Our small wheeled robot carries its electronics on sheet decks between four upright aluminium profiles. Please design the bracket that holds one corner of a deck to a right-hand post.

The post is 20 × 20 mm, with a 6.2 mm slot down the middle of each face; M4 slot nuts fit it. Take as datum the point where the post's inner face meets the deck's underside, on the slot's centre line. The deck is 2 mm sheet and has a 3.4 mm hole 17 mm inboard of the datum. Its screw goes in from above, and nobody can hold a nut below.

The deck's height must be adjustable along the post, and the bracket must not swivel. Someone pushing a plug into a board that overhangs the brackets can put 85 N on a single corner. Indoor use, eight a year.

The bracket has to slide, clamp with one screw and still stay square. I make it an angle, 20 mm wide like the post, with both legs 5 mm thick. A rib 5.8 mm wide and 1.5 mm high enters the slot and stops it from swivelling.

The M4 hole sits 19 mm below the deck. A hole for an M3 heat-set insert, 17 mm inboard, gives the deck screw a metal thread without a loose nut. With 85 N there, the moment is 1.4 N m. A bare leg would see about 22 MPa beside the M4 hole, a lot for PETG across its layers. So a 3 mm gusset along one edge deepens the leg there, and still leaves room for a driver on the screw.

At eight a year I print it. It lies on its top face, so the leg and the gusset grow upwards without support.

The model, in CadQuery:

```python
"""Deck bracket right."""

import cadquery as cq

CLEAR = {2: 2.4, 2.5: 2.9, 3: 3.4, 4: 4.5, 5: 5.5}  # clearance holes by thread
POST = 20
KEY_W, KEY_H = 5.8, 1.5  # rib that clocks a print in a post's slot
BRACKET_L, BRACKET_H, BRACKET_T, GUSSET_T, BRACKET_BOLT, BRACKET_INSERT = 25, 26, 5, 3, 19, 17

side = cq.Workplane("XZ", origin=(0, POST / 2, 0))

bracket = (
    side.polyline(
        [
            (0, 0),
            (-BRACKET_L, 0),
            (-BRACKET_L, -BRACKET_T),
            (-BRACKET_T, -BRACKET_T),
            (-BRACKET_T, -BRACKET_H),
            (0, -BRACKET_H),
        ]
    )
    .close()
    .extrude(POST)
)
gusset = (
    side.polyline([(-BRACKET_L, -BRACKET_T), (-BRACKET_T, -BRACKET_H), (-BRACKET_T, -BRACKET_T)])
    .close()
    .extrude(GUSSET_T)
)
key = cq.Workplane("XY", origin=(0, 0, -BRACKET_BOLT / 2)).box(
    KEY_H, KEY_W, BRACKET_BOLT / 2, centered=(False, True, False)
)
bolt_hole = cq.Workplane("YZ").center(0, -BRACKET_BOLT).circle(CLEAR[4] / 2).extrude(-BRACKET_T)
top_hole = cq.Workplane("XY").center(-BRACKET_INSERT, 0).circle(4 / 2).extrude(-BRACKET_T)  # M3 insert

result = bracket.union(gusset).union(key).cut(bolt_hole).cut(top_hole)
```
